- The lid over a bumper's switch housing needs something to screw down to, away from the housing's walls.
- The post stands on a steel shelf. The lid's underside lies 63.15 mm above that shelf, level with the housing's rim.
- The lid is 4.76 thick and is held by an M6 x 16 cap screw on the post's axis.
- Nearest neighbours, from that axis: a switch at 32 mm to one side, a 4 mm lead at 25 mm behind.
- Someone may step on the lid: 1 kN.
- The lid comes off for service, so the thread is used again and again.
- Two in each truck, 300 a year.

A length of round bar does this with a saw cut and one tapped hole. I take S235, since it welds to the shelf without trouble.

The length is given: 63.15 mm brings the top level with the housing's rim, so the lid lies flat on both. The diameter is free. At 15.9 it leaves 4.9 mm of steel round an M6 thread and stays 24 mm from the switch. A boot's 1 kN on the 170 mm² round the thread is 6 MPa.

The screw passes 4.76 mm of lid and reaches 11.2 mm into the post, nearly two diameters. The hole is 16 deep, so the screw clamps the lid before it finds the bottom.

The model, in CadQuery:

```python
"""Trip post."""

import cadquery as cq

BUMPER_Z = 88
TRIP_TOP = 146
TRIP_POST_D = 15.875
SWITCH_Z = BUMPER_Z - 5.15

result = (
    cq.Workplane("XY")
    .circle(TRIP_POST_D / 2)
    .extrude(TRIP_TOP - SWITCH_Z)
    .faces(">Z")
    .workplane()
    .hole(6, 16)
)
```
